A formed plastic shell, 3 mm thick, must be held to a metal post well behind it, by a screw driven from outside. You design the piece between them. Take the post's flat face as datum, on the screw's axis.

- The post is 19 mm wide and has an M5 thread. The screw is M5 × 12 with a 9.5 mm button head.
- The shell's outer face crosses the axis at about 68 mm. There it leans back toward the post by 16 degrees going up and is straight across.
- The shell has a 22 mm round hole, cut along the axis, which should place your piece. The piece stays with the shell when that is taken off.

When people lift the robot by the shell, each of these sees about 38 N sideways at the shell. Four go into each robot, 80 a year.

Formed sheet cannot carry a deep boss, so I add one: a printed PA12 cup, bonded behind the hole. Printing lets its rim follow the sloping, slightly curved shell with an even 0.15 mm for adhesive.

The cup is a tube 25 mm outside and 19 inside. The screw's head and its key pass down it to a 3 mm floor that stands on the post. The 12 mm screw then has 9 mm left for the thread. Its hole is 6.5 mm, which takes up error between shell and frame.

At the shell the tube widens to a 38 mm flange, which gives the bond its area. A thin ring, 21.7 mm across, stands in the 22 mm hole and centres the cup while the glue sets. It ends 0.5 mm below the outer skin.

Lifting bends the tube with 38 N × 68 mm = 2.6 N m, about 2.5 MPa. The glue line is more critical than the tube.

The model, in CadQuery:

```python
"""Lower well cup, drawn at its height and depth in the robot: the post's face lies at x = -147.5, the screw's axis at y = 0, z = 169. The shell is toward -x, and z points up."""

import math
import cadquery as cq

WALL = 3  # all shells
BASE_ROWS = [(80, 223), (126, 224), (168, 218), (207, 201),
             (243, 181), (272, 166), (297, 155), (322, 145)]  # the base's front, flat across the cup: height, depth
WELL_D = 22
PILOT_RING = 1.5
GLUE = 0.15  # room for a bond
PLATE = 3.04
CASTOR_H = 55
POST = 19.05
POST_HOLE_Z = 111
LOW_POST_X = 138
CHASSIS_Z = CASTOR_H + PLATE  # top faces
LOW_WELL_Z = CHASSIS_Z + POST_HOLE_Z
CLEAR = {3: 3.4, 4: 4.5, 5: 5.5}
FOOT = 38


def blend(points, steps):
    """A smooth run from the first to the last of the points, drawn toward those between."""
    p = [points[0] * 2 - points[1], *points, points[-1] * 2 - points[-2]]
    spots = [(k, i / steps) for k in range(len(points) - 1) for i in range(steps)] + [(len(points) - 2, 1)]
    return [(p[k] * (1 - t) ** 3 + p[k + 1] * (3 * t ** 3 - 6 * t * t + 4) + p[k + 2] * (3 * (t + t * t - t ** 3) + 1) + p[k + 3] * t ** 3) / 6 for k, t in spots]


def hull(under=0):
    """The solid body of the base's front around the cup, so far under its skin."""
    skin = list(zip(blend([-a for z, a in BASE_ROWS], 2), blend([z for z, a in BASE_ROWS], 2)))
    last = len(skin) - 1
    points = []
    for i, (x, z) in enumerate(skin):
        dx, dz = (skin[i + 1][0] - skin[i - 1][0], skin[i + 1][1] - skin[i - 1][1]) if 0 < i < last else (0, 1)
        size = math.hypot(dx, dz)
        points.append((x + under * dz / size, z - under * dx / size))
    return (
        cq.Workplane("XZ")
        .spline(points, parameters=[i / last for i in range(last + 1)])
        .lineTo(0, points[-1][1])
        .lineTo(0, points[0][1])
        .close()
        .extrude(FOOT, both=True)
    )


def rod(radius, start=0):
    """A long rod on the screw's axis, from so far off the post's face toward the shell."""
    return (
        cq.Workplane("YZ", origin=(-(LOW_POST_X + POST / 2) - start, 0, LOW_WELL_Z))
        .circle(radius)
        .extrude(-200)
    )


# The ring locates the cup in a hole of the shell
ring = rod(WELL_D / 2 - GLUE).intersect(hull().translate((0.5, 0, 0)))

cup = (
    rod(FOOT / 2)
    .cut(hull(WALL).translate((WALL + 1, 0, 0)))
    .union(rod(WELL_D / 2 + 1.5))
    .intersect(hull(WALL + GLUE))
    .union(ring)
    .cut(rod(WELL_D / 2 - PILOT_RING, WALL))
    .cut(rod(CLEAR[5] / 2 + 0.5))
)

result = cup
```
